Hinge axle for the thumb of a child's prosthetic hand, fitted between two aluminium cheeks. Depths run from the near cheek's outer face.

- Near cheek: 4.5 mm hole, 0 to 3.5 mm deep.
- Thumb bearing: bronze, in the gap from 3.5 to 15.5 mm. Its 4.5 mm bore closes to about 4.475 mm when it is pressed into the thumb.
- Far cheek: blind 4.5 mm seat to 17 mm, narrowing to 4.3 mm for its last 0.5 mm. A 1.5 mm wall closes it, with a 2.7 mm hole for a screw from outside.
- One M2.5 × 5 socket screw at each end, set with thread lock, holds the axle. The only ways in are two 4.6 mm holes in the soft skin.
- It must not turn in the cheeks while the thumb swings.
- Radial load: 450 N over the bearing when the thumb is forced shut.
- Washed often; has to come out for service. One per hand, 300 hands a year.

The axle should run smoothly in bronze, resist water and still come out years later. Stainless 303 is turned, tapped and then ground to 4.45 mm, which gives 0.05 mm of play in the cheeks' 4.5 mm holes and about 0.025 mm in the pressed-in bearing.

It is 17.6 mm long. The far end stops on the 1.5 mm wall at 17.5 mm, and the far screw clamps it there, so it cannot turn. The near end then stands 0.1 mm out of its cheek, so the near screw tightens on the axle alone and gives a second key something to hold.

Both ends are tapped M2.5, 6 mm deep, with the tap drill run right through. Each end tapers by 0.25 mm in radius over 0.8 mm. That leads it through the bearing and clears the narrow foot of the blind seat.

With 450 N spread over the bearing, the bending moment at the middle is about 1,030 N·mm. The drilled section there sees 1,030 / 8.3 = 125 MPa.

CAD program (CadQuery, mm):

```python
"""Axle. Along z, about its middle."""

import cadquery as cq

CORE_W = 19
PIVOT_D = 4.5
AXLE_PLAY = 0.05  # half of it is left once the bushing is pressed in
AXLE_WALL = 1.5
AXLE_L = CORE_W - AXLE_WALL + 0.1  # the near screw tightens on the axle alone; a second key holds the axle by it
SCREW_D = 2.5
SCREW_PITCH = 0.45
AXLE_TAPPED = 6
AXLE_LEAD, AXLE_LEAD_L = 0.25, 0.8

radius, end = (PIVOT_D - AXLE_PLAY) / 2, AXLE_L / 2

axle = (
    cq.Workplane("XZ")
    .polyline([
        (0, -end),
        (radius - AXLE_LEAD, -end),
        (radius, AXLE_LEAD_L - end),
        (radius, end - AXLE_LEAD_L),
        (radius - AXLE_LEAD, end),
        (0, end),
    ])
    .close()
    .revolve(360, (0, 0), (0, 1))
    .faces(">Z").workplane().hole(SCREW_D - SCREW_PITCH)
    .faces(">Z").workplane().hole(SCREW_D, AXLE_TAPPED)
    .faces("<Z").workplane().hole(SCREW_D, AXLE_TAPPED)
)

result = axle
```
